In a robot vacuum cleaner, dirty air passes from a floating brush deck up into a removable bin. This part closes the gap between them. Datum: centre of the deck's throat, at its top edge.

- The throat is a rectangular tube, 18.1 × 71.9 mm outside at the top, with corner radii of about 4 mm. The deck's curved roof lies 2.3 mm or more below its top.
- The bin's flat underside is 8 mm above, with an opening of 14.2 × 68 mm. It ends 16 mm ahead of the centre. A fixed wall stands 15 mm behind the centre, up to 7 mm above the datum.
- The deck swings up by 5 degrees about an axis 72 mm ahead and 27 mm below. At the throat's rear the gap then shrinks to about 1 mm.
- The bin comes down from above, and nothing may need fastening to it.
- Suction is up to 2,700 Pa; dust and grit pass through.
- 60,000 a year.

The gap varies from 8 mm to about 1 mm, too much for a foam ring. A thin lip that folds can follow it, and silicone keeps its spring after long squeezing. The shape widens upward and is compression moulded.

The foot is a collar 2.2 mm high with a 1.35 mm wall. Its opening is 17.3 × 71.1 mm, so it stretches by 0.4 mm a side over the throat. That is under 2% of its length: at 2 N/mm² the section of 3 mm² pulls with 0.1 N, and presses on the tube with about 0.6 N in all. This is too little against the suction, which pulls up on the lip with 1.7 N, so the collar is bonded to the tube with a bead of silicone adhesive. Over the collar's 380 mm² the pull is under 0.01 N/mm², which the adhesive holds with ease. The tube is wiped free of grease first, and the bead cures for a day before the deck is used.

Above the throat the wall flares outward by about 3 mm and thins to 0.8 mm. Unloaded it stands 9 mm high, so the bin presses it down by 1 mm even with the deck at its lowest. When the deck rises, the flare folds outward, away from the air stream.

This needs more room than the neighbours leave. Along its slope the lip is nearly 10 mm long, so at full lift it reaches about 16 mm behind the centre and 21 mm ahead, but the fixed wall stands at 15 mm and the bin's underside ends at 16 mm. A shorter lip is no way out: at full lift the throat's front edge lies 4 mm behind the bin's and 2.6 mm below it, so a lip that stays under the bin could be only 5 mm long, and the gap at rest is 8 mm. The wall's designer is therefore asked to cut the wall down by 3 mm behind the seal, and the bin's designer to carry the underside forward by 6 mm, to 22 mm. Without both, the lip chafes on the wall's top edge and slips off the bin's front edge, so both must be done before the seal is made. The lip is kept short to suit: 1 mm longer, it would reach the new edge too. This has a price: the bin's lid swings open until it meets that front edge, so it will stop at about 90 degrees instead of 116. The bin's mouth is still clear then, but the bin's designer must set the lid's stop anew.

Suction also helps: the higher pressure outside pushes the sloping lip up against the bin, with about 620 mm² × 0.0027 N/mm² = 1.7 N. Clean folding at full lift is to be tested.

The model, in CadQuery:

```python
"""Throat seal. x is forward, y left, z up; the origin is on the floor under the robot's centre, and the brief's datum lies at x = -4.1, y = 0, z = 46."""

import cadquery as cq

WALL = 2.0
ROLLER_R = 20
CHAMBER = 21.7
THROAT = (-11.2, 3, -34, 34)
THROAT_TOP = 46
THROAT_SQUEEZE = 1.0  # the bin presses the throat seal's lip down by this with the deck at its lowest
SHELF_Z = 54


def rect(x0, x1, y0, y1, r, z):
    s = cq.Sketch().rect(x1 - x0, y1 - y0).vertices().fillet(r).reset()
    return s.moved(cq.Location(cq.Vector((x0 + x1) / 2, (y0 + y1) / 2, z)))


HOOD_HALF = CHAMBER + WALL


def make_throat_seal():
    x0, x1, y0, y1 = THROAT
    ring = lambda grow, z: rect(x0 - grow, x1 + grow, y0 - grow, y1 + grow, 2 + grow, z)
    foot = ROLLER_R + HOOD_HALF + 0.1  # from here to THROAT_TOP the collar is bonded to the tube with silicone adhesive
    lip = SHELF_Z + THROAT_SQUEEZE
    # needs the bin's underside carried forward to 22 mm; a longer lip would slip off even then
    outer = cq.Workplane("XY").placeSketch(ring(2.9, foot), ring(2.9, THROAT_TOP), ring(6, lip)).loft(ruled=True)
    inner = cq.Workplane("XY").placeSketch(ring(1.55, foot), ring(1.55, THROAT_TOP), ring(5.2, lip)).loft(ruled=True)
    return outer.cut(inner)


result = make_throat_seal()
```
